- A pressed-in cover, 40.95 mm across, closes a greased bearing. This part stops it working out of its housing if the press fit slips.
- Possible push from below: about 260 N, while grease is pumped in.
- Housing: 41 mm mouth, with a groove 41.9 mm in diameter and 0.8 mm wide. The groove's lower side is level with the cover's top face.
- It goes in through the mouth and must come out again with a hand pick.
- The cover has a notch for whatever the pick catches: 4 mm wide, 3 mm deep, reaching out to 19.6 mm from the axis and open towards the centre.
- A 34 mm rod stands in the middle and must not be touched.
- Oil, ink and wash solvent are present.
- 240 pieces a year.

A sprung hoop of round wire needs no tool but the pick. Spring steel wire of 0.7 mm leaves 0.1 mm of play in the groove. The hoop's outside matches the groove at 41.9 mm, which puts the wire's middle 0.1 mm behind the mouth's edge. A push from the cover therefore wedges the wire outwards, deeper into the groove.

To pass the mouth, the hoop must lose 0.9 mm of diameter, or 2.8 mm of its length round. It covers 345 degrees, and the opening of about 3.5 mm allows that.

One end turns inwards and folds into an eye 3.5 mm wide over the wire. The eye hangs 2.5 mm into the notch, so the pick can get behind it, and it stays 0.45 mm clear of the rod. All bends share one radius, 1.05 mm at the wire's middle, so one bending pin makes them. The finished clip is oiled.

The part in CadQuery (millimetres):

```python
"""Wire clip."""

import math

import cadquery as cq

WIRE_D, CLIP_ARC, BEND_R = 0.7, 345, 1.05
LEG_L, EYE_W, EYE_H, EYE_TAIL = 2.8, 2.8, 2.5, 1.6  # along the middle of the wire, corner to corner
GROOVE_D = 41.9
CLIP_R = (GROOVE_D - WIRE_D) / 2

x, y = EYE_W / 2, CLIP_R - LEG_L

start = math.radians(90 + CLIP_ARC)
middle = math.radians(90 + CLIP_ARC / 2)
hoop_start = cq.Vector(CLIP_R * math.cos(start), CLIP_R * math.sin(start), 0)
hoop_middle = cq.Vector(CLIP_R * math.cos(middle), CLIP_R * math.sin(middle), 0)
hoop_end = cq.Vector(0, CLIP_R, 0)
hoop = cq.Edge.makeThreePointArc(hoop_start, hoop_middle, hoop_end)

# leg and eye, to pull the clip out by
leg = cq.Wire.makePolygon(
    [
        hoop_end,
        cq.Vector(x, CLIP_R, 0),
        cq.Vector(x, y, 0),
        cq.Vector(-x, y, 0),
        cq.Vector(-x, y, -EYE_H),
        cq.Vector(x, y, -EYE_H),
        cq.Vector(x, y, EYE_TAIL - EYE_H),
    ]
).fillet(BEND_R)

path = cq.Wire.assembleEdges([hoop] + leg.Edges())

result = (
    cq.Workplane(cq.Plane(origin=hoop_start, normal=(math.sin(start), -math.cos(start), 0)))
    .circle(WIRE_D / 2)
    .sweep(path)
)
```
